A steering gear case on a robot's wheel is open underneath, just above the tyre's spray, and needs closing. With the steering axis as the datum and forward positive, the case's lower face is 112 mm wide and runs from +56 to -102 mm, with its rear corners cut back. It has M5 threads at (±43, 43) and (±40, -48). The gear turns 2 mm inside that face. A shaft seal, 52 mm outside and 7 mm wide, must sit round the 35 mm shaft. The closure also holds the two steering stops, whose M6 studs are 8 mm long, 42 mm from the axis and 109° to each side of straight ahead. At 30 N m of steering torque a stop takes about 710 N. We build 200 a year.

One flat plate can do all three jobs: close the case, hold the seal and carry the stops. Its thickness follows from what it holds. At 8 mm the 7 mm seal lies wholly inside the bore, and the stops' studs get their full thread without reaching the gear.

I laser cut it from 6061-T6, to the outline of the case. The cut edge is good enough for the outline but not for a seal, so the 52 mm seat is bored afterwards, with a 0.5 mm lead-in at its upper edge, where the seal is pressed in. The four screw holes are 5.5 mm, which lets the plate shift 0.25 mm each way, and nothing else centres the seal. So the plate goes on with its seal round the shaft and the screws loose; the shaft is turned a few times to let the lip centre the plate, and then the screws are tightened. The two M6 threads have 13 mm of metal towards the seal's bore and as much towards the side. Anodising protects it from the spray.

The part in CadQuery (millimetres):

```python
"""Gear cover."""

import math
import cadquery as cq

CLEAR = {3: 3.4, 4: 4.5, 5: 5.5, 6: 6.6, 8: 9}  # ISO 273 medium
LEAD = 0.5  # lead-in chamfers
SEAL = (35, 52, 7)  # DIN 3760
COVER_T = 8
HOUSING_HALF = 56
CASE_OUTLINE = [(30, -102), (HOUSING_HALF, -40), (HOUSING_HALF, HOUSING_HALF)]
COVER_SCREWS = [(43, 43), (-43, 43), (40, -48), (-40, -48)]
STEER_RANGE = 90
STOP_R = 42
STOP_ANGLES = [math.radians(90 + side * (STEER_RANGE + 19)) for side in (1, -1)]
STEERING_STOPS = [(STOP_R * math.cos(a), STOP_R * math.sin(a)) for a in STOP_ANGLES]  # met at 95 degrees


def both(points):
    """Points on the right, followed by their mirror images."""
    return [*points, *[(-x, y) for x, y in reversed(points)]]


cover = (
    cq.Workplane("XY")
    .polyline(both(CASE_OUTLINE))
    .close()
    .extrude(COVER_T)
    .edges("|Z except (<Y or >Y)")
    .fillet(30)
    .edges("|Z and (<Y or >Y)")
    .fillet(16)
)

cover = (
    cover.faces(">Z")
    .workplane(origin=(0, 0, COVER_T))
    .cskHole(SEAL[1], SEAL[1] + 2 * LEAD, 90)
    .pushPoints(COVER_SCREWS)
    .hole(CLEAR[5])
    .pushPoints(STEERING_STOPS)
    .hole(6)
)

result = cover
```
